Two coin cells lie side by side behind a circuit board, and both negative faces must connect to one point on it. From that point, midway between the cells on the board's back, the faces are 17 mm in diameter, centred 11.75 mm to each side and 1.2 mm away from the board; a cell may be 0.3 mm thinner. The housing leaves a passage 6.5 mm wide from one cell to the other. The contact carries a few milliamps, must keep touching while the gauge is handled, and survives repeated changes of cells; one goes into each of 20,000 gauges a year.

One strip with a leaf for each cell needs a single soldered base. I stamp it from 301 spring steel, 0.15 mm thick and 5 mm wide, and plate it with nickel so that it solders and makes good contact.

The base is 6 mm long, with a 1.5 mm pilot hole. Each leaf is 10 mm long and ends near its cell's middle. It sits at 6°, where its tip fills the 1.2 mm gap. The tool bends it to 12°, so the cell presses it back by 10 x (sin 12° - sin 6°) = 1.03 mm.

That gives 3 x 190,000 x 0.0014 x 1.03 / 10³ = 0.8 N, and about 0.6 N on the thinnest cell. The root sees 8.3 / 0.019 = 440 MPa, well within hard spring strip. Inner bend radii of 0.6 mm, four thicknesses, avoid cracks, and rounded tips slide on the cell.

The part in CadQuery (millimetres):

```python
"""Negative contact. A base that is soldered to the board, and a leaf under each cell."""

from math import cos, radians, sin, tan
import cadquery as cq

MINUS_T = 0.15
MINUS_BEND_R = 0.6
MINUS_W = 5
MINUS_R = 1
MINUS_BASE = 6
MINUS_ARM = 10
MINUS_ANGLE = 6
MINUS_HOLE = 1.5

bend, angle = MINUS_BASE / 2, radians(MINUS_ANGLE)
tip = (bend + MINUS_ARM * cos(angle), MINUS_ARM * sin(angle))
top_bend = bend - MINUS_T * tan(angle / 2)
top_tip = (tip[0] - MINUS_T * sin(angle), tip[1] + MINUS_T * cos(angle))

outline = (
    cq.Workplane("XY")
    .rect(2 * tip[0], MINUS_W)
    .extrude(MINUS_ARM)
    .edges("|Z")
    .fillet(MINUS_R)
    .faces(">Z")
    .workplane()
    .hole(MINUS_HOLE)
)

contact = (
    cq.Workplane("XZ")
    .polyline([
        (-tip[0], tip[1]), (-bend, 0), (bend, 0), tip,
        top_tip, (top_bend, MINUS_T), (-top_bend, MINUS_T), (-top_tip[0], top_tip[1]),
    ])
    .close()
    .extrude(MINUS_W / 2, both=True)
    # inside of the bends, then outside
    .edges("|Y").edges(">>Z[1]").fillet(MINUS_BEND_R)
    .edges("|Y").edges("<Z").fillet(MINUS_BEND_R + MINUS_T)
    .intersect(outline)
)

result = contact
```
